In a robot's wrist a short shaft takes the drive from a bevel gear in a greased room to a belt pulley in a dry one, at up to 3.6 N m and about 2,400 rpm. Along its axis, in mm from the forearm's middle, it carries the gear's hub from 32.8 to 48, a 0.5 shim, a bearing 15 x 32 x 9 from 48.5, a lip seal 20 x 28 x 6 from 58.5, the pulley from 66 to 88 and an end bearing 15 x 28 x 7 from 88 to 95. Gear and pulley have 15 mm bores with keyways for 5 mm keys, the gear is held from its end by an M4 screw and washer, and pulley and end bearing must slide off by hand; 400 shafts are needed a year.

Every bore but the seal's is 15 mm, so the shaft is 15 mm at both ends with one 20 mm collar between. The collar runs from 57.5 to 66: it is the bearing's shoulder, the pulley's stop and the seal's track at once.

Fits differ along the 15 mm parts. The gear and pulley seats are 0.02 mm under size so that hubs slide; the bearing seat is ground 0.01 mm over, so the inner ring sits tight.

The shaft ends at 33.3, half a millimetre inside the gear's face, so the end screw clamps the hub and not the shaft.

Keyseats are 3 mm deep, 12 long for the gear and 16 for the pulley. The gear's key carries 3.6 N m / 7.5 mm = 480 N on 7 x 2 mm, or 34 MPa.

I turn it from both ends in 42CrMo4, which can be hardened at the seal track. The track is then ground, so the lip doesn't wear a groove.

CAD program (FreeCAD, mm):

```python
"""Pitch shaft."""

import math
import FreeCAD as App
import Part
from FreeCAD import Vector

SLIP, TIGHT = -0.02, 0.01  # on the shaft: under a keyed hub, and ground to k5 under a bearing
SHIM = 0.5  # chosen at assembly from 0.2 to 0.8, for a bevel pair's backlash or a shaft's end float
SEALS = {"Sleeve seal": (80, 100, 10), "L seal": (50, 68, 8), "U seal": (40, 55, 8), "Rear seal": (25, 35, 7), "Pinion seal": (20, 30, 7), "Pitch seal": (20, 28, 6), "Cross seal": (14, 28, 7)}
PITCH = {3: 0.5, 4: 0.7, 5: 0.8, 6: 1, 8: 1.25, 10: 1.5, 12: 1.75, 16: 2, 20: 2.5}
TAP_DRILL = {3: 2.5, 4: 3.3, 5: 4.2, 6: 5, 8: 6.8, 10: 8.5, 12: 10.2, 16: 14, 20: 17.5}
KEYS = {10: (3, 3, 1.8, 1.4), 12: (4, 4, 2.5, 1.8), 15: (5, 5, 3, 2.3), 19: (6, 6, 3.5, 2.8), 24: (8, 7, 4, 3.3), 35: (10, 8, 5, 3.3)}  # DIN 6885 by shaft: width, height, depth in shaft, depth in hub


def spin(profile):
    """Revolves a half section of corners (radius, level)."""
    points = [Vector(r, 0, z) for r, z in profile]
    face = Part.Face(Part.makePolygon(points + points[:1]))
    return face.revolve(Vector(0, 0, 0), Vector(0, 0, 1), 360)


class Bevel:
    """A bevel gear; back is the distance from the apex to the back of its hub."""

    def __init__(self, module, teeth, mate, face, bore, back):
        self.module = module
        self.teeth = teeth
        self.mate = mate
        self.face = face
        self.bore = bore
        self.back = back

    @property
    def cone(self):
        """Pitch angle, cone distance and the toe's share of it."""
        angle = math.atan2(self.teeth, self.mate)
        distance = self.module * self.teeth / 2 / math.sin(angle)
        return angle, distance, 1 - self.face / distance

    @property
    def toe(self):
        angle, distance, share = self.cone
        return round(share * (distance * math.cos(angle) + 1.6 * self.module * math.sin(angle)), 1)

    @property
    def tip(self):
        """Where its shaft ends, so that the end screw clamps the hub."""
        return self.toe + 0.5


CROWN = Bevel(2, 24, 16, 9, 15, 28)
SHAFT_Y = 20
SIDE_FLOOR = 63
SHAFT_BEARING = (15, 32, 9)
END_BEARING = (15, 28, 7)


def keyseat(shaft, middle, length):
    w, depth = KEYS[shaft][0], KEYS[shaft][2]
    x, r = shaft / 2, w / 2
    low, high = middle - (length - w) / 2, middle + (length - w) / 2
    a, b = Vector(x, -r, low), Vector(x, -r, high)
    c, d = Vector(x, r, high), Vector(x, r, low)
    wire = Part.Wire([
        Part.LineSegment(a, b).toShape(),
        Part.Arc(b, Vector(x, 0, high + r), c).toShape(),
        Part.LineSegment(c, d).toShape(),
        Part.Arc(d, Vector(x, 0, low - r), a).toShape(),
    ])
    return Part.Face(wire).extrude(Vector(-depth, 0, 0))


def stepped(steps, edge=0.5):
    """A shaft's half section from (diameter, from, to); each step up of over 0.8 in diameter has a lead-in."""
    out = []
    for k, (d, a, b) in enumerate(steps):
        before, after = steps[k - 1][0] if k else 0, steps[k + 1][0] if k + 1 < len(steps) else 0
        first, last = (min(edge, round((d - other) / 4, 2)) for other in (before, after))
        out += [(d / 2 - first, a), (d / 2, a + first)] if first > 0.2 else [(d / 2, a)]
        out += [(d / 2, b - last), (d / 2 - last, b)] if last > 0.2 else [(d / 2, b)]
    return [(0, steps[0][1]), *out, (0, steps[-1][2])]


PULLEY_Y, PULLEY_L = SIDE_FLOOR + 3, 22
PULLEY_END, PULLEY_KEY = (15 + SLIP, PULLEY_Y, PULLEY_Y + PULLEY_L + END_BEARING[2]), (15, PULLEY_Y + 11, 16)  # pulley and end bearing slide off
PITCH_BEARING_Y = SHAFT_Y + CROWN.back + SHIM
PITCH_SHOULDER = PITCH_BEARING_Y + SHAFT_BEARING[2]
PITCH_SHAFT_STEPS = [(CROWN.bore + SLIP, SHAFT_Y + CROWN.tip, PITCH_BEARING_Y), (SHAFT_BEARING[0] + TIGHT, PITCH_BEARING_Y, PITCH_SHOULDER), (SEALS["Pitch seal"][0], PITCH_SHOULDER, PULLEY_Y), PULLEY_END]
CROWN_KEY = (CROWN.bore, SHAFT_Y + 20.5, 12)


def nose_thread(steps, size=4, thread=11):
    level = steps[0][1]
    r = TAP_DRILL[size] / 2
    depth = thread + 3 * PITCH[size]
    return spin([
        (0, level),
        (size / 2, level),
        (size / 2, level + thread),
        (r, level + thread),
        (r, level + depth),
        (0, level + depth + r * math.tan(math.radians(20))),
    ])


result = spin(stepped(PITCH_SHAFT_STEPS))
for tool in (nose_thread(PITCH_SHAFT_STEPS), keyseat(*CROWN_KEY), keyseat(*PULLEY_KEY)):
    result = result.cut(tool)
Part.show(result)
```
